Four upright ball screws raise a robot's load and are turned together by one toothed belt. This pulley drives one screw from its lower end. Heights are measured down from the screw's shoulder.

- Journal: 15 mm diameter, 20 mm long, with a 5 × 5 × 14 mm key and an M6 thread in its end.
- A washer, 28 mm across and 4.5 mm thick, with a countersunk screw, retains the pulley.
- Belt: HTD 8M, 15 mm wide, running from 9 to 24 mm down. It must not drop off.
- The screw turns 2.5 times slower than the 18-tooth driving pulley.
- Torque: 6.6 N·m rated, 11 N·m at the motor's peak.
- A plate above has its underside 0.5 mm down, with a 56 mm hole round the axis.
- A fixed edge runs 66 mm from the axis; the belt, 5.6 mm thick over its teeth, must pass between it and the pulley.
- A cover lies 27.5 mm down.
- Dry indoor use; 800 a year.

A ratio of 2.5 on 18 teeth means 45 teeth, which makes the toothed rim 113.2 mm across. The axis is upright, so one flange below keeps the belt from dropping. It stands out only 2.5 mm, which leaves 6.9 mm to the fixed edge for a 5.6 mm belt. The top stays open, so the cutter can run out of the grooves.

The rim has 18 mm of tooth for the 15 mm belt. A slimmer hub, 30 mm across, goes on up to the shoulder, just inside the plate's hole. Below, the washer sits in a recess 5.5 mm deep, so nothing reaches the cover 1.5 mm away.

The key presses with 11 / 0.0075 = 1,470 N on about 9 × 2 mm, or 82 MPa, which 7075 bears easily while staying light. The blank is turned, the grooves are milled to the belt's tooth form, and the keyway is broached.

The model, in build123d:

```python
"""Screw pulley. z = 0 is its lower face and z points up; the screw's shoulder lies at z = 26."""

from functools import cache
from math import pi, sqrt
from build123d import *

BELT_PITCH = 8
CORD_HEIGHT = 0.686
SCREW_GROOVE = (3.6, 2.65, 7, 1)
SCREW_TEETH = 45
MOTOR_TEETH = 18
PULLEY_FLANGE = 2
PULLEY_LIP = 2.5
PULLEY_H = 20
PULLEY_SEAT = 15
SCREW_HUB_H = 26
MOTOR_HUB_H = 36
WASHER_SINK = 5.5
SCREW_PULLEY_R, MOTOR_PULLEY_R = (round(teeth * BELT_PITCH / pi / 2 - CORD_HEIGHT, 2) for teeth in (SCREW_TEETH, MOTOR_TEETH))
LEAD_IN = 0.5


def rounded(points, plane=Plane.XY):
    """An outline through corners (x, y) or (x, y, radius)."""
    turn = sum(a[0] * b[1] - a[1] * b[0] for a, b in zip(points, points[1:] + points[:1]))
    with BuildSketch(plane) as outline:
        Polygon(*[p[:2] for p in (points if turn > 0 else points[::-1])], align=None)
        for x, y, r in (p for p in points if len(p) > 2):
            fillet(outline.vertices().sort_by_distance((x, y, 0))[0], r)
    return outline.sketch


def chamfered(line):
    """A turned line of (diameter, z) from corners (diameter, z) or (diameter, z, chamfer); a line starts and ends on a face."""
    out = []
    for k, (d, z, *edge) in enumerate(line):
        if not edge:
            out.append((d, z))
            continue
        for other in (k - 1, k + 1):
            d1, z1 = line[other % len(line)][:2]
            out.append((d + 2 * edge[0] * ((d1 > d) - (d1 < d)), z + edge[0] * ((z1 > z) - (z1 < z))))
    return out


def turned(line):
    """The half section of a round piece about z."""
    return rounded([(d / 2, z) for d, z in chamfered(line)], Plane.XZ)


def keyway(d, w):
    """The section of a bore with a DIN 6885 keyway toward +x."""
    with BuildSketch() as bore:
        Circle(d / 2)
        Rectangle(keyway_depth(d, w), w, align=(Align.MIN, Align.CENTER))
    return bore.sketch


def keyway_depth(d, w):
    return d / 2 + w / 2 - 0.2


def groove(r, depth, root_r, angle, tip_r):
    """Of an HTD groove on +x: the middles of its root and of the tip toward +y, and the normal of the flank between them."""
    along, normal = Vector(1, 0).rotate(Axis.Z, angle), Vector(0, 1).rotate(Axis.Z, angle)
    root = Vector(r - depth + root_r, 0)
    beside = root + normal * (root_r + tip_r)
    flank = sqrt(beside.dot(along) ** 2 - beside.length ** 2 + (r - tip_r) ** 2) - beside.dot(along)
    return root, beside + along * flank, normal


def belt_teeth(teeth, r, shape):
    """The section of an HTD pulley."""
    (root, tip, normal), (depth, root_r, _, tip_r) = groove(r, *shape), shape
    foot, shoulder, crest = root + normal * root_r, tip - normal * tip_r, tip.normalized() * r
    opposite = lambda point: Vector(point.X, -point.Y)
    with BuildLine() as tooth:
        ThreePointArc(opposite(foot), (r - depth, 0), foot)
        mirror([Line(foot, shoulder), TangentArc(shoulder, crest, tangent=shoulder - foot)], Plane.XZ)
        ThreePointArc(crest, Vector(r, 0).rotate(Axis.Z, 180 / teeth), opposite(crest).rotate(Axis.Z, 360 / teeth))
    return Face(Wire([edge.rotate(Axis.Z, 360 * k / teeth) for k in range(teeth) for edge in tooth.edges()]))


WASHER_RECESS = 30


def pulley_rim(r, hub_d, hub_h):
    return [(2 * (r + PULLEY_LIP), 0), (2 * (r + PULLEY_LIP), PULLEY_FLANGE), (2 * r, PULLEY_FLANGE), (2 * r, PULLEY_H), (hub_d, PULLEY_H), (hub_d, hub_h, LEAD_IN)]


SCREW_PULLEY_LINE = [(WASHER_RECESS, 0), *pulley_rim(SCREW_PULLEY_R, 30, SCREW_HUB_H), (PULLEY_SEAT, SCREW_HUB_H, LEAD_IN), (PULLEY_SEAT, WASHER_SINK), (WASHER_RECESS, WASHER_SINK)]
KEY_W = 5


def pulley(line, r, teeth, shape, bore, flange):
    """A toothed pulley; its grooves end on the flange below, if it has one."""
    with BuildPart() as wheel:
        revolve(turned(line), Axis.Z)
        with BuildSketch(Plane.XY.offset(flange)):
            Circle(r + 1)
            add(belt_teeth(teeth, r, shape), mode=Mode.SUBTRACT)
        extrude(amount=PULLEY_H, mode=Mode.SUBTRACT)
        extrude(keyway(bore, KEY_W), MOTOR_HUB_H, mode=Mode.SUBTRACT)
    return wheel.part


@cache
def make_screw_pulley():
    return pulley(SCREW_PULLEY_LINE, SCREW_PULLEY_R, SCREW_TEETH, SCREW_GROOVE, PULLEY_SEAT, PULLEY_FLANGE)


result = make_screw_pulley()
```
